A robot's tool bar has to be centred on the tool flange each time it is refitted. The flange has a 20 H7 recess, 6 mm deep. The bar is 8 mm thick and has a reamed 10 mm hole on the same axis. Four M5 screws clamp the two together and a separate dowel sets the angle, so this piece only centres. It stays in the bar when the tool comes off, and may not stand out of the bar's far face. The work is indoors beside open vials, with 800 tools built a year.

Centring depends on two diameters being true to each other, so both are turned in one chucking. Stainless 304 stays clean beside the vials without a coating that would change the fit.

The shank is 10.03 mm, a press fit in the bar's 10 mm hole, and stays there when the tool is removed. It is 7 mm long, so it ends 1 mm inside the bar's far face. The head is 19.99 mm across and slides into the 20 H7 recess. At 4 mm high it leaves 2 mm under it, and the bar always seats on the flange's face, never on the bottom of the recess. Its underside is the shoulder that stops the pressing. Small chamfers lead both ends in.

The model, in CadQuery:

```python
"""Tool spigot."""

import cadquery as cq

FLANGE_RECESS = (20, 6)
BAR_THICK = 8
SPIGOT_SHANK, SPIGOT_HIGH = 10, 4  # centres the bar in the flange, 20 h7 to ISO 9409-1

shank = (
    cq.Workplane("XY", origin=(0, 0, 1 - BAR_THICK))
    .circle((SPIGOT_SHANK + 0.03) / 2)
    .extrude(BAR_THICK - 1)
    .faces("<Z")
    .edges()
    .chamfer(0.3)
)

head = (
    cq.Workplane("XY")
    .circle((FLANGE_RECESS[0] - 0.01) / 2)
    .extrude(SPIGOT_HIGH)
    .faces("<Z or >Z")
    .edges()
    .chamfer(0.3)
)

result = shank.union(head)
```
